The canopy of a coffee kiosk is made of square steel tubes, 100 × 100 mm with a 3 mm wall and corners rounded by 6 mm outside and 3 mm inside, whose open ends show just above head height. Each end needs a closure that looks like part of the beam and has no sharp upright edges; it may stand out by up to 20 mm, and inside the tube it must stay clear of a bolt's access hole, 18 mm wide, whose middle is 25 mm from the end. It carries nothing, stays indoors, and 80 are used in a year.

Eighty closures a year are too few for a mould of this size, so the cap is printed in PA12 and painted like the beam.

Outside it continues the tube's 100 mm square for 14 mm, and its two upright edges are rounded by 13 mm. Its four edges along the beam are rounded by 6 mm like the tube's corners; square ones would stand out 6 × (√2 − 1) = 2.5 mm past them. The same rounding runs on along the top and bottom edges of the front.

A spigot of 93.7 mm square would have 0.15 mm on each side in the nominal 94 mm bore. That is too little: a cold-formed tube of this size may be 0.8 mm too narrow and its wall 0.3 mm too thick, which leaves a bore of 99.2 − 2 × 3.3 = 92.6 mm, 1.1 mm less than such a spigot, and its weld seam stands up inside. So the spigot is 92 mm square, which leaves 0.3 mm on each side in that narrow tube and 1 mm in a nominal one. The seam is filed flush over the first 15 mm, and the cap is lined up with the tube's outside and taped there while a gap-filling glue sets.

The bolt's access hole begins 25 − 9 = 16 mm from the beam's end. The spigot is therefore 15 mm long, and the bolt can still be reached with the cap in place.

The cap is hollow from behind, with a front 5 mm thick and a spigot wall of 3 mm. That saves powder.

CAD program (CadQuery, mm):

```python
"""Beam cap. Closes a canopy beam, and rounds its corner."""

import cadquery as cq

POST = 100
POST_WALL = 3

inner = POST / 2 - POST_WALL - 1  # a cold-formed tube's bore may be 1.4 too narrow

cap = (
    cq.Workplane("XY")
    .box(14, POST, POST, centered=(False, True, True))
    .edges(">X and |Z")
    .fillet(13)
    .edges("|X")
    .fillet(2 * POST_WALL)  # as the beam's corners; it runs on round the front
)
plug = cq.Workplane("YZ").rect(2 * inner, 2 * inner).extrude(-15).edges("|X").fillet(4)
hollow = (
    cq.Workplane("YZ", origin=(-15, 0, 0))
    .rect(2 * (inner - 3), 2 * (inner - 3))
    .extrude(15 + 9)
    .edges("|X")
    .fillet(2)
)

result = cap.union(plug).cut(hollow)
```
